Design the underside of a four-port module cage; it also latches the modules. Millimetres from x=0 middle, y=0 mouth, z=0 board top.

- Top face z=0.5; open behind y=38.4 for connectors.
- Port middles: x=±7.125, ±21.375. Post 2.65 x 2.6, tip at z=0.05 with the module centred; hold it 2.3 behind the mouth.
- Panel edge below: z=-0.23, y=1.7 to 2.9.
- Latch: 90 N pull, 10 N release, 200 cycles.
- Side walls: outer faces x=±28.625; catches 1.8 wide at y=11.5 and 24.1, tips up at z=3.9, 0.58 proud.
- Pins pass down at x=0, ±14.25, ±28.5, every 3.33, 0.6 wide; every third is 1.8, including y=11.5 (left wall 16.5). Feet, 1.2 wide, at y=6.35.
- Steel retention plate around the cage, in front of the feet: y=5.3 to 5.75. Its opening's lower edge is at z=0.175, dipping to z=-0.525 for a width of 5.6 under each port.
- Partition tabs, 1.4 wide, pass at x=0, ±14.25; y=1.4, 9, 16.5, 26.5.
- Earth the rear edge to board pads near y=30.
- 200,000 a year.

The latch decides the material: hard-rolled nickel silver, 0.25 mm, yielding at 600 MPa. A progressive die pierces, slits and folds it.

Each tongue is 5 mm wide and rises 8° to a rolled lip. The straight edge of its triangular hole stands at z = 1.07 and is pressed to 0.05, which only just frees a centred post. Slits run back to y = 10.3, where the root is 8 mm wide. With a rigid root, the 8 mm bending length gives about 6 N and 600 MPa. The floor behind it bends too, which lowers both; cycling must be tested. At 90 N the webs beside the hole carry 190 MPa. The tongue's shallow bend sees more and needs a pull test.

Flaps fold up outside the walls. Slits make them springy, and two windows in each snap over the catches. Openings pass the pins, feet and tabs.

The sheet ends at 30.2 mm. Three fingers a port slope down 3.7° there, and the board lifts them by 0.2 mm.

CAD program (CadQuery, mm):

```python
"""Floor."""

import math

import cadquery as cq

T, BEND_R, SPRING_R = 0.25, 0.3, 1.0  # sheet of shell, floor and dividers; inside radius of walls, and of the springs' shallow bends
CORNER_R = 0.15
PLAY = 0.05
SLIT_W = 0.5
RELIEF_L = 0.3
PORTS, PITCH = 4, 14.25  # SFF-8433
STANDOFF = 0.25
FLOOR_Z = STANDOFF + T
HALF = (PORTS * PITCH + T) / 2
PORT_X = [(k - (PORTS - 1) / 2) * PITCH for k in range(PORTS)]
DIVIDER_X = [x + PITCH / 2 for x in PORT_X[:-1]]
LEFT, RIGHT = SIDES = (-1, 1)
SHOULDER_W = 1.8
STUB_W = 0.6
PIN_PITCH, PIN_FIELD = 10, (9, 47)  # the host's board begins at the front of this field
PIN_Y = {LEFT: 16.5, RIGHT: 11.5}  # the right wall's and the dividers' pins are staggered
PLATE_Y = 5.3
PLATE_T = 0.45  # annealed 304 needs this to span from foot to foot; hard strip would be thinner
OUTER_HALF = HALF + PLAY - BEND_R  # where the bends begin that lap the side walls
CATCH_L = 1.4
CATCH_Z = 3.3
STOP_Y = PLATE_Y + PLATE_T
FOOT_W = 1.2
FOOT_Y = STOP_Y + FOOT_W / 2
FLOOR_L, MOUTH_R = 30.2, 0.7
PASS_PLAY, PASS_X, PASS_Z = 0.1, HALF - T - 0.45, 1.1  # openings for pins and feet, with room for a wall to spring in
FLAP_Y, FLAP_FOOT, FLAP_TOP, FLAP_R = STOP_Y + FOOT_W + PASS_PLAY, FLOOR_Z + BEND_R, 5.3, 0.25
SLITS, SLIT_Y, SLIT_PITCH, SLIT_Z = 5, 9.4, 4.2, 1.8
CATCH_Y = [SLIT_Y + (k + 0.5) * SLIT_PITCH for k in (0, 3)]
WINDOW_W, WINDOW_H = 2.2, 2.0
WINDOW_Z = CATCH_Z + CATCH_L / 2 - WINDOW_H / 2
TONGUE_W, TONGUE_Y, TONGUE_L, TONGUE_RISE = 5.0, 6.5, 4.8, 8
ROOT_Y, ROOT_W, FINE_SLIT_W = 10.3, 8.0, 0.4  # a tongue widens to its root, so that it bends evenly; its slits end within 5 of the plate
LIP_TURN, LIP_R, LIP_L, LIP_CORNER = 60, 0.4, 0.6, 0.45  # the lip's edge ends below the floor's face
LATCH_AT, LATCH_W, LATCH_L, LATCH_R = 4.05, 3.45, 3.3, 0.25  # hole for the SFF-8432 latch post of 2.65 x 2.6 x 0.65, its edge 2.3 behind the mouth
FINGERS, FINGER_W, FINGER_L, FINGER_DROP = 3, 1.5, 7.0, 3.7  # earth fingers, drawn free: the board's pad lifts them by 0.2
FINGER_X = [(k - (FINGERS - 1) / 2) * (FINGER_W + SLIT_W) for k in range(FINGERS)]
TAB_SLOT_W = 0.45
LOCK_Y = (1.4, 9.0, 16.5, 26.5)
LOCK_W = 1.4


def centred(width):
    return -width / 2, width / 2


def fold(edge, width, angle, radius):
    """Makes a bend along an edge, toward its z if the angle is positive, and gives the place where the sheet goes on."""
    z = math.copysign(radius + T / 2, angle)
    bend = cq.Workplane("XZ").rect(width, T).revolve(abs(angle), (0, z), (angle, z))
    centre = cq.Location((0, 0, z))
    place = edge * centre * cq.Location((0, 0, 0), (1, 0, 0), angle) * centre.inverse
    return cq.Workplane(obj=bend.val().moved(edge)), place


def pin_row(side):
    """The places of a wall's needle-eye pins, and of its short pins."""
    row = [(k % 3, PIN_Y[side] + k * PIN_PITCH / 3) for k in range(-2, 11)]
    row = [(short, y) for short, y in row if PIN_FIELD[0] < y < PIN_FIELD[1]]
    return [y for short, y in row if not short], [y for short, y in row if short]


def pin_passes(side):
    """Place and length of each opening that a row of pins needs in the floor."""
    return [(y, w + 2 * PASS_PLAY) for row, w in zip(pin_row(side), (SHOULDER_W, STUB_W)) for y in row if y < FLOOR_L]


def flap_spans(side):
    """The webs of a flap's bend, between the pins."""
    ends = sorted([FLAP_Y, FLOOR_L] + [y + u for y, w in pin_passes(side) for u in centred(w) if y + u < FLOOR_L])
    return list(zip(ends[::2], ends[1::2]))


def make_tab(width, length, radius):
    return (
        cq.Workplane("XY")
        .box(width, length, T, centered=(True, False, True))
        .edges("|Z")
        .edges(">Y")
        .fillet(radius)
    )


def cut_notches(sheet, root, mouth, width, count=1):
    """Cuts the room for each port's tongues, with a round relief beside each."""
    pitch = width + SLIT_W
    reliefs = [(x + (k - count / 2) * pitch, root) for x in PORT_X for k in range(count + 1)]
    return (
        sheet.pushPoints([(x, (root + mouth) / 2) for x in PORT_X])
        .rect(count * pitch + SLIT_W, abs(mouth - root))
        .cutBlind(T)
        .pushPoints(reliefs)
        .slot2D(2 * RELIEF_L, SLIT_W, 90)
        .cutBlind(T)
    )


def make_floor():
    floor = (
        cq.Workplane("XY", origin=(0, 0, STANDOFF))
        .moveTo(0, (STOP_Y - PASS_PLAY) / 2)
        .rect(2 * HALF, STOP_Y - PASS_PLAY)
        .extrude(T)
        .moveTo(0, FLOOR_L / 2)
        .rect(2 * PASS_X, FLOOR_L)
        .extrude(T)
    )
    for side in SIDES:
        for start, end in flap_spans(side):
            floor = floor.moveTo(side * OUTER_HALF / 2, (start + end) / 2).rect(OUTER_HALF, end - start).extrude(T)

    floor = cut_notches(floor, TONGUE_Y, 0, TONGUE_W)
    floor = floor.edges("|Z").edges("<Y").filter(lambda e: abs(e.Center().x) < HALF - 1).fillet(MOUTH_R)
    start_x, end_x = (TONGUE_W + SLIT_W) / 2, (ROOT_W + FINE_SLIT_W) / 2
    run, rise = end_x - start_x, ROOT_Y - TONGUE_Y
    for side in SIDES:
        floor = (
            floor.pushPoints([(x + side * (start_x + end_x) / 2, (TONGUE_Y + ROOT_Y) / 2) for x in PORT_X])
            .slot2D(math.hypot(run, rise) + FINE_SLIT_W, FINE_SLIT_W, math.degrees(math.atan2(rise, side * run)))
            .cutBlind(T)
        )
    floor = cut_notches(floor, FLOOR_L - FINGER_L, FLOOR_L, FINGER_W, FINGERS)

    for y, length in [*pin_passes(RIGHT), (FOOT_Y, FOOT_W + 2 * PASS_PLAY), *[(y, LOCK_W + 2 * PLAY) for y in LOCK_Y]]:
        slots = (
            cq.Workplane("XY", origin=(0, 0, STANDOFF))
            .pushPoints([(x, y) for x in DIVIDER_X])
            .rect(TAB_SLOT_W, length)
            .extrude(T)
            .edges("|Z")
            .fillet(CORNER_R)
        )
        floor = floor.cut(slots)
    return floor


def make_flap(side):
    plane = cq.Workplane("YZ", origin=(side * (OUTER_HALF + BEND_R + T / 2), 0, 0))
    slits = (
        plane.pushPoints([(SLIT_Y + k * SLIT_PITCH, FLAP_TOP) for k in range(SLITS)])
        .slot2D(2 * (FLAP_TOP - SLIT_Z), SLIT_W, 90)
        .extrude(T / 2, both=True)
    )
    windows = (
        plane.pushPoints([(y, WINDOW_Z) for y in CATCH_Y])
        .rect(WINDOW_W, WINDOW_H)
        .extrude(T / 2, both=True)
        .edges("|X")
        .fillet(CORNER_R)
    )
    flap = (
        plane.moveTo((FLAP_Y + FLOOR_L) / 2, (PASS_Z + FLAP_TOP) / 2)
        .rect(FLOOR_L - FLAP_Y, FLAP_TOP - PASS_Z)
        .extrude(T / 2, both=True)
        .cut(slits)
        .edges("|X")
        .edges(">Z")
        .fillet(FLAP_R)
        .cut(windows)
    )
    for start, end in flap_spans(side):
        web = (
            plane.moveTo((start + end) / 2, (FLAP_FOOT + PASS_Z) / 2)
            .rect(end - start, PASS_Z - FLAP_FOOT)
            .extrude(T / 2, both=True)
        )
        bend = (
            cq.Workplane("YZ", origin=(side * OUTER_HALF, 0, 0))
            .moveTo((start + end) / 2, FLOOR_Z - T / 2)
            .rect(end - start, T)
            .revolve(90, (0, FLAP_FOOT), (-side, FLAP_FOOT))
        )
        flap = flap.union(web).union(bend)
    return flap


def make_tongue():
    latch = (
        cq.Workplane("XY")
        .polyline([(0, LATCH_AT - LATCH_L), (LATCH_W / 2, LATCH_AT), (-LATCH_W / 2, LATCH_AT)])
        .close()
        .extrude(T, both=True)
        .edges("|Z")
        .fillet(LATCH_R)
    )
    sheet = cq.Workplane("XY").box(TONGUE_W, TONGUE_L, T, centered=(True, False, True)).cut(latch)
    root, ramp = fold(cq.Location((0, 0, 0)), TONGUE_W, TONGUE_RISE, SPRING_R)
    bend, lip = fold(ramp * cq.Location((0, TONGUE_L, 0)), TONGUE_W, -LIP_TURN, LIP_R)
    return (
        root.union(sheet.val().moved(ramp))
        .union(bend)
        .union(make_tab(TONGUE_W, LIP_L, LIP_CORNER).val().moved(lip))
    )


def make_finger():
    root, place = fold(cq.Location((0, 0, 0)), FINGER_W, -FINGER_DROP, SPRING_R)
    return root.union(make_tab(FINGER_W, FINGER_L, FLAP_R).val().moved(place))


floor = make_floor()
for side in SIDES:
    floor = floor.union(make_flap(side))

tongue = make_tongue().val()
finger = make_finger().val()
for x in PORT_X:
    floor = floor.union(tongue.moved(cq.Location((x, TONGUE_Y, FLOOR_Z - T / 2), (0, 0, 1), 180)))
    for u in FINGER_X:
        floor = floor.union(finger.moved(cq.Location((x + u, FLOOR_L - FINGER_L, FLOOR_Z - T / 2))))

result = floor
```
